A 9.5 kg battery must stay put while its machine is lifted, tilted and set down hard. Two of these pieces share the job; count on three times the battery's weight in all, about 280 N. Stops on the box floor keep the battery from sliding lengthwise, out at the straps' open sides.

The battery is 150 mm deep and 100 mm high. It stands 2 mm above the box floor on foam. Another foam pad, 3 mm thick, goes on top and should be squeezed to 2 mm. The floor has M5 threads, 88 mm in front of and behind the battery's centre line.

Room is tight. The rear wall is 99.5 mm from that centre line, and the lid is 113 mm above the floor. Beside the piece, a converter's foot is 16 mm from the threads' line.

The battery is changed from above with one hexagon key. The box is dry inside. We need 400 a year.

Access is only from above, so the strap is a hat: over the battery, down both sides, with feet that screw to the floor.

It is 2 mm aluminium 5052, laser-cut and bent four times. At 280 N for the pair each foot holds about 70 N, so stiffness in handling matters more than strength.

The inside height is 104 mm: 2 mm of foam, 100 mm of battery and 2 mm of squeezed foam. The feet thus reach the floor and set the squeeze, however hard the screws are tightened. The legs stand 0.8 mm off the battery on each side, so it drops in easily.

The feet are 19 mm long and end 96.8 mm from the centre line, short of the rear wall. Their 5.5 mm holes lie at 88 mm, where the screw heads clear the bends. A width of 30 mm leaves 1 mm to the converter's foot.

The part in CadQuery (millimetres):

```python
"""Battery strap."""

import cadquery as cq

BATTERY = (300, 150, 100)
FOAM_GAP = 2
STRAP_W = 30
STRAP_T = 2
STRAP_FOOT = 19
STRAP_PLAY = 0.8
STRAP_SCREW_Y = BATTERY[1] / 2 + 13
CLEAR = {3: 3.4, 4: 4.5, 5: 5.5, 6: 6.6, 8: 9, 10: 11, 12: 13.5, 16: 17.5}


y, top = BATTERY[1] / 2 + STRAP_PLAY, BATTERY[2] + 2 * FOAM_GAP
right = [(y + STRAP_T + STRAP_FOOT, 0), (y, 0), (y, top)]
right_back = [(y + STRAP_T + STRAP_FOOT, STRAP_T), (y + STRAP_T, STRAP_T), (y + STRAP_T, top + STRAP_T)]
outline = (
    right
    + [(-a, b) for a, b in reversed(right)]
    + [(-a, b) for a, b in right_back]
    + right_back[::-1]
)
strap = cq.Workplane("YZ", origin=(-STRAP_W / 2, 0, 0)).polyline(outline).close().extrude(STRAP_W)

# bends: inner radius STRAP_T, outer radius one thickness more
for (a, b), radius in [
    (right[1], 2 * STRAP_T),
    (right_back[1], STRAP_T),
    (right[2], STRAP_T),
    (right_back[2], 2 * STRAP_T),
]:
    for side in (-1, 1):
        strap = strap.edges(cq.selectors.NearestToPointSelector((0, side * a, b))).fillet(radius)

strap = (
    strap.copyWorkplane(cq.Workplane("XY", origin=(0, 0, STRAP_T)))
    .pushPoints([(0, -STRAP_SCREW_Y), (0, STRAP_SCREW_Y)])
    .hole(CLEAR[5])
)

result = strap
```
